- Middle gear of a toy car's drive gearbox. It slows the motor's first stage and splits the drive to front and rear wheels.
- Datum: gearbox back, its middle pin; heights outward, mm.
- Turns on a fixed 2 mm steel pin, between faces at 5.65 and 12.55.
- Driven by a 12-tooth pinion, module 0.6, 20 degrees, shifted outward by 0.3 module, centre 14.5 away, teeth at 5.4 to 9.0. The step must be 3 to 1.
- Drives two 36-tooth idlers, shifted inward by 0.3 module, centres 14.5 away on opposite sides, teeth at 9.2 to 12.4. Again 3 to 1.
- Room: a 4.3 mm pin post stands 14.5 away, beside the lower teeth.
- Torque: 33 mN m at worst, all of it through one idler if the other end runs free. Speed about 1,270 rpm.
- Greased, indoors.
- 200,000 a year.

Two steps of 3 to 1 on one pin call for a compound gear: 36 teeth below, 12 above, in one piece so that nothing can slip between them.

Acetal runs on a steel pin with little grease and moulds accurate teeth. The worst tooth force is 33 / 3.6 = 9.2 N. On a 3.2 mm face that is about 9.2 / (3.2 x 0.6 x 0.25) = 19 MPa at the root, which acetal bears easily.

- The 12-tooth row is shifted outward by 0.3 module, or its roots would be undercut. The 36-tooth row is shifted inward to suit its own mate.
- The large row is 22.6 mm across, 1 mm clear of the post.
- It has a 1.24 mm rim on a 1 mm web, so the rim cools evenly and stays round. The hub is 3.5 mm thick round the bore and cools last: the gates belong there, so that it can be packed until it sets.
- The bore is 2.15, free on the pin. The gear is 6.6 long, which leaves 0.3 of float.

The part in build123d (millimetres):

```python
"""Second gear, on its pin's axis. z runs outward from the large row's inner end, which stands 5.8 mm from the gearbox's back."""

import math
from functools import cache
from build123d import *

DRAFT = 0.6
MODULE, PRESSURE_ANGLE, SHIFT, BACKLASH, MESH_PLAY = 0.6, 20, 0.3, 0.05, 0.1
SECOND = (36, 12)
SMALL_IDLER = 27
FACE, TIER, GEAR_WEB, GEAR_RIM = 3.2, 3.4, 1, 1.3  # tooth width, step from one plane of gears to the next, web, nominal rim under the teeth (1.24 on this wheel)
PIN_BORE = 2.15


def polar(centre, reach, angle):
    return centre[0] + reach * math.cos(math.radians(angle)), centre[1] + reach * math.sin(math.radians(angle))


WHEEL_R = 37
AXLE_Z = WHEEL_R


def post(d, root, tip, mode=Mode.ADD, draft=DRAFT):
    """A round boss or core pin along z, d across at its tip and wider toward its root."""
    radii = [d / 2 + abs(tip - root) * math.tan(math.radians(draft)), d / 2][::1 if tip > root else -1]
    foot = Plane.XY.offset(min(root, tip))
    add(Solid.make_cone(*radii, abs(tip - root), foot) if draft else Solid.make_cylinder(d / 2, abs(tip - root), foot), mode=mode)


def hole(d, a, b):
    """A parallel hole along z."""
    post(d, a, b, Mode.SUBTRACT, 0)


def upright(face, low=AXLE_Z, high=80):
    return Solid.extrude(face.translate((0, 0, low)), (0, 0, high - low))


@cache
def teeth(count):
    """The outline of an involute gear with a tooth on +x. Pinions are shifted out, their wheels in."""
    shift, angle = SHIFT if count < 30 else -SHIFT, math.radians(PRESSURE_ANGLE)
    pitch = MODULE * count / 2
    longer = MESH_PLAY if count >= SMALL_IDLER else 0  # keeps the contact ratio over 1.1 with all play taken up
    base, tip, root = pitch * math.cos(angle), pitch + MODULE * (1 + shift) + longer, pitch - MODULE * (1.35 - shift)

    def flank(r, k, side):
        roll = math.acos(min(base / r, 1))
        half = (math.pi / 2 + 2 * shift * math.tan(angle) - BACKLASH / MODULE) / count + math.tan(angle) - angle - math.tan(roll) + roll
        return polar((0, 0), r, 360 * k / count + side * math.degrees(half))

    edges, radii = [], (root, (max(base, root) + tip) / 2 - 0.1, tip)
    for k in range(count):
        edges += [Edge.make_three_point_arc(*(flank(r, k, -1) for r in radii)), Edge.make_line(flank(tip, k, -1), flank(tip, k, 1)),
                  Edge.make_three_point_arc(*(flank(r, k, 1) for r in radii[::-1])), Edge.make_line(flank(root, k, 1), flank(root, k + 1, -1))]
    return Face(Wire(edges))


def rim_inside(count):
    return MODULE * (count / 2 - 1.55) - GEAR_RIM


def gear_wheel(count, width, hub):
    """Teeth on a rim, a web in the middle, and a hub of that radius."""
    extrude(teeth(count), width)
    rim = rim_inside(count)
    for z in (0, (width + GEAR_WEB) / 2):
        add(upright(Face(Wire.make_circle(rim), [Wire.make_circle(hub)]), z, z + (width - GEAR_WEB) / 2), mode=Mode.SUBTRACT)


def compound_gear(wheel, pinion):
    with BuildPart() as gear:
        gear_wheel(wheel, FACE - 0.2, MODULE * (pinion / 2 + 1.3) + 0.2)
        extrude(teeth(pinion).translate((0, 0, FACE - 0.2)), TIER + 0.2)
        hole(PIN_BORE, 0, TIER + FACE)
    return gear.part


result = compound_gear(*SECOND)
```
